When a lifting exoskeleton helps its wearer straighten up, the pelvis pushes back on this plate with 442 N at peak and about 160 N for long spells. Spread that push over the padding.

Datum: middle of the face toward the wearer, x across, y up. The padded belt in front has a back that is flat for 144 mm and then curves forward at 116 mm radius on both sides. Behind the plate is a bracket with a flat seat, 105 mm wide, from y −10 to y 40. Two M4 screws through belt and plate enter it at x ±26, y 32. Two press studs with 3 mm posts hold the lower part of the pad, 111 mm out along the face at y −30.

It is worn against clothing, with sweat. We build 200 a year, and there is little money for tools.

I want a broad plate that is stiff behind the spine and gives a little at its ends. ABS sheet does that, and it can be routed flat with all its holes and then curved hot over a simple form.

The plate is 84 mm high and about 245 mm long round its inner face. The middle 144 mm stays flat for the bracket; each end follows the belt through 25°.

The wings stand out 70 mm past the seat. If the push spreads evenly, each takes 126 N at 35 mm, or 4.4 N m. On 84 × 4 mm that is about 20 MPa, roughly half of what ABS bears briefly. But the seat is only 50 mm high, and counted on that height alone it is 33 MPa. The margin at peak is modest, so a first sample should be loaded.

Corners of 16 mm keep it from digging in. All four holes are 4.5 mm, which leaves the stud posts play to find the pad.

The part in CadQuery (millimetres):

```python
"""Sacral plate.
The origin is not the brief's datum: it lies at the plate's end on the wearer's left, halfway up the face toward the wearer.
X runs along the face there, 25 degrees off the flat middle; Y is up, and Z points away from the wearer."""

import math
import cadquery as cq

PELVIS_WIDTH = 390  # between the hip shields
SHIELD_T = 2.6
SHIELD_GAP = 1.3
DRIVE_Y = PELVIS_WIDTH / 2 + SHIELD_T + SHIELD_GAP
HOOK_T = 1  # hook tape; straps, belts and cushions have a loop face
PELVIC_PAD_T = 8
BELT_T = 2
PELVIC_BELT_Y = 22
CUSHION_T = 10
HALF_WIDTH = DRIVE_Y - HOOK_T - CUSHION_T - BELT_T - PELVIC_PAD_T
BACK_R = 106  # at the underside of the padding
STUD_X = 108
STUD_Y = -30
SACRAL_W = 236  # measured along the underside of the padding
SACRAL_H = 84
SUPPORT_CORNER = 16
SACRAL_T = 4
BELT_SCREW_X = 26
PELVIC_SCREW_Y = 10
BELT_HOLE = 4.5

HALF_FLAT = HALF_WIDTH - BACK_R
BEND_R = BACK_R + PELVIC_PAD_T + BELT_T  # at the face toward the wearer
BEND_ANGLE = math.degrees((SACRAL_W / 2 - HALF_FLAT) / BACK_R)
STUD_ANGLE = math.degrees((STUD_X - HALF_FLAT) / BACK_R)


def on_bend(radius, angle):
    """A point of the profile on the bend, at an angle from the end of the flat middle."""
    a = math.radians(angle)
    return HALF_FLAT + radius * math.sin(a), radius * math.cos(a) - BEND_R


# The plate is drawn about the centre of its flat middle
outer_r = BEND_R + SACRAL_T
plate = (
    cq.Workplane("XZ", origin=(0, SACRAL_H / 2, 0))
    .moveTo(0, 0)
    .lineTo(HALF_FLAT, 0)
    .threePointArc(on_bend(BEND_R, BEND_ANGLE / 2), on_bend(BEND_R, BEND_ANGLE))
    .lineTo(*on_bend(outer_r, BEND_ANGLE))
    .threePointArc(on_bend(outer_r, BEND_ANGLE / 2), (HALF_FLAT, SACRAL_T))
    .lineTo(0, SACRAL_T)
    .close()
    .extrude(SACRAL_H)
    .mirror("YZ", union=True)
    .edges("%LINE and (not (|X or |Y))")
    .fillet(SUPPORT_CORNER)
)

# Two holes for the screws that hold the belt on its support
belt_holes = (
    cq.Workplane("XY")
    .pushPoints([(x, PELVIC_BELT_Y + PELVIC_SCREW_Y) for x in (-BELT_SCREW_X, BELT_SCREW_X)])
    .circle(BELT_HOLE / 2)
    .extrude(15, both=True)
)

# Stud holes, square to the bends
stud_hole = (
    cq.Workplane("XY", origin=(HALF_FLAT, STUD_Y, -1.5 * SACRAL_T))
    .circle(BELT_HOLE / 2)
    .extrude(3 * SACRAL_T)
    .rotate((HALF_FLAT, 0, -BEND_R), (HALF_FLAT, 1, -BEND_R), STUD_ANGLE)
)

plate = plate.cut(belt_holes).cut(stud_hole).cut(stud_hole.mirror("YZ"))

# The end of the plate goes to the origin, with its face along X
result = plate.rotate(
    (-HALF_FLAT, 0, -BEND_R), (-HALF_FLAT, 1, -BEND_R), BEND_ANGLE
).translate((HALF_FLAT, 0, 0))
```
